Each jaw of a gripper swings through 18° on a fixed pin between two plates. The design is yours; we use 10,000 a year.

Take the middle between the plates as datum. Their inner faces are at ±9.8 mm, and each has a seat, 6.00 mm across and 1.4 mm deep, for the pin's end. An M4 button-head screw comes through the floor of each seat and reaches 4.7 mm into the pin. Tightening it must not squeeze the jaw.

The jaw runs on two PTFE-lined bushes, 6 mm bore and 8 mm long, centred at ±5.7 mm. They get no lubricant.

The worst load is a hard piece gripped close to the pivot at 8 bar: about 1,600 N square to the pin, shared by both bushes, once every 10 seconds. The air around may be damp.

The bushes run dry, so the pin must be smooth and must not rust: stainless 420, turned and tapped soft, then hardened, tempered and ground.

It is 22.4 mm long, so both ends stand on the floors of their seats. The screws then clamp plate to pin, and the jaw between stays free. The diameter is 5.97 mm, for 0.03 mm of play.

Each end has a blind M4 hole, threaded 7 mm and drilled 8.5 mm, which leaves about 4 mm solid in the middle. The weakest loaded section is at the middle of a bush, where the thread hollows the pin. There 800 N acts 4.8 mm from the seat, a moment of 3.8 N m. On a 5.97 mm pin with a 4 mm hole that is about 230 MPa, well within tempered 420.

Both ends are alike, with a small chamfer to find the seats.

The model, in CadQuery:

```python
"""Pivot pin."""

import math
import cadquery as cq

M4 = 4
M4_CORE = 3.3
DRILL_POINT = 140  # carbide drills
LEAD = 0.3  # lead-in chamfer of the pin's ends
NECK_H = 19.6
PIVOT_D, PIVOT_SEAT_L = 6, 1.4  # each end of the pin is screwed to the floor of a seat in the plate
PIVOT_THREAD, PIVOT_DRILL = 7, 8.5
PIN_PLAY = 0.03  # running clearance, taken off the shafts


def tan(angle):
    return math.tan(math.radians(angle))


PIVOT_L = NECK_H + 2 * PIVOT_SEAT_L


def turned(*outline):
    """Revolves a half section, given as (diameter, z), about Z."""
    half = cq.Workplane("XZ").polyline([(d / 2, z) for d, z in outline]).close()
    return half.revolve(360, (0, 0), (0, 1))


def point(d):
    """The length of a drill's point."""
    return d / 2 / tan(DRILL_POINT / 2)


def tapped_hole(d, core, thread, drill):
    """A blind tapped hole that runs from z = 0 down."""
    return turned((0, 0), (d, 0), (d, -thread), (core, -thread), (core, -drill), (0, -drill - point(core)))


hole = tapped_hole(M4, M4_CORE, PIVOT_THREAD, PIVOT_DRILL)
pin = (
    cq.Workplane("XY")
    .circle((PIVOT_D - PIN_PLAY) / 2)
    .extrude(PIVOT_L / 2)
    .faces(">Z")
    .edges()
    .chamfer(LEAD)
    .cut(hole.translate((0, 0, PIVOT_L / 2)))
    .mirror("XY", union=True)
)

result = pin
```
